Our vacuum gripper has a flat aluminium plate on top with an air-channel lid that shouldn't collect dust or meet anyone's knuckles. Please design a cover for it, 300 a year.

Datum: the plate's top face, on the tool axis. The plate's outline is four round lobes of 20 mm radius centred at (±53, ±53), joined by hollow flanks that come in to 56 mm from the axis. The lid stands 1.5 mm high and lies 3 mm inside that outline. A round neck, 68 mm in diameter, rises in the middle and is fitted after the cover. At z = 23 it widens to a 71 mm flange. Above the plate, outside the neck, there's nothing else.

People work next to the moving gripper, so expect bumps. The cover should be light, as it counts against the payload.

The neck's flange can do the fastening. The cover is exactly 23 mm high, so the flange traps it against the plate, overlapping the 68.6 mm opening by 1.2 mm all round. There are no screws, bosses or clips to mould.

It is an ABS shell with 2.2 mm walls, or 2.0 to 2.8 mm in the curve up to the neck, light and tough enough for knocks. The lower edge follows the plate's lobes, so no step is left to catch a hand. Inside, the wall clears the lid's edge by 0.8 mm.

Over the lobes the shell is only 11 mm high, with its upper edge rounded to 7 mm. From there a hollow curve of 30 mm radius sweeps up to the neck. People touch this part, and it's the 7 mm rounding that softens a bump; a hollow curve can't. The rim at the top stands 1.5 mm outside the flange, where a sharp edge would meet people's hands, so that edge is rounded to 1 mm. The rim stays flat out to 36.4 mm from the axis, past the flange's 35.5 mm, which leaves the flange its full seat.

The sides lean in by 3 degrees for draft. With no undercuts, a plain two-part injection mould parted at the lower edge makes it, which keeps tooling modest for 300 a year.

The model, in FreeCAD:

```python
"""Gripper cover."""

import math

import FreeCAD as App
import Part
from FreeCAD import Vector

NECK_D = 68
COVER_H = 23
PIVOT = 53
LOBE_R = 20
WAIST = 56


def lobed(inset=0, z=0):
    """Four round lobes with hollow flanks between them."""
    hollow = (PIVOT ** 2 + (WAIST - PIVOT) ** 2 - LOBE_R ** 2) / (2 * (LOBE_R - WAIST + PIVOT))
    centre, pivot = Vector(WAIST + hollow, 0, 0), Vector(PIVOT, PIVOT, 0)
    touch = pivot + (centre - pivot).normalize() * (LOBE_R - inset)
    tip = pivot + Vector(1, 1, 0).normalize() * (LOBE_R - inset)
    points = (
        Vector(touch.x, -touch.y, 0),
        Vector(WAIST - inset, 0, 0),
        touch,
        tip,
        Vector(touch.y, touch.x, 0),
    )
    edges = []
    for angle in range(0, 360, 90):
        turn = App.Rotation(Vector(0, 0, 1), angle)
        a, b, c, d, e = [turn.multVec(p) + Vector(0, 0, z) for p in points]
        edges.append(Part.Arc(a, b, c).toShape())
        edges.append(Part.Arc(c, d, e).toShape())
    return Part.Wire(edges)


def fillet_top(shape, z, radius):
    edges = [e for e in shape.Edges if e.CenterOfMass.z > z - 0.01]
    return shape.makeFillet(radius, edges)


def cover_shape(inset):
    height = 11 - inset
    draft = height * math.tan(math.radians(3))
    base = Part.makeLoft([lobed(inset), lobed(inset + draft, height)], True, True)
    base = fillet_top(base, height, 7 - inset)

    top = Vector(37 - inset / 2, 0, COVER_H - inset)
    foot = Vector(52 - inset, 0, 9.5 - inset)
    outline = Part.makePolygon([
        top,
        Vector(0, 0, COVER_H - inset),
        Vector(0, 0, 6 - inset),
        Vector(52 - inset, 0, 6 - inset),
        foot,
    ])
    # hollow flank of radius 30, bowed towards the axis
    chord = top - foot
    sagitta = 30 - math.sqrt(30 ** 2 - (chord.Length / 2) ** 2)
    middle = (top + foot) * 0.5 + Vector(-chord.z, 0, chord.x).normalize() * sagitta
    flank = Part.Arc(foot, middle, top).toShape()
    profile = Part.Face(Part.Wire(outline.Edges + [flank]))
    dome = profile.revolve(Vector(0, 0, 0), Vector(0, 0, 1), 360)
    return base.fuse(dome).removeSplitter()


cover = cover_shape(0)
cover = fillet_top(cover, COVER_H, 1)  # the rim stands outside the neck's flange, in reach of hands
cover = cover.cut(cover_shape(2.2))
cover = cover.cut(Part.makeCylinder(NECK_D / 2 + 0.3, COVER_H))

result = cover.removeSplitter()
Part.show(result)
```
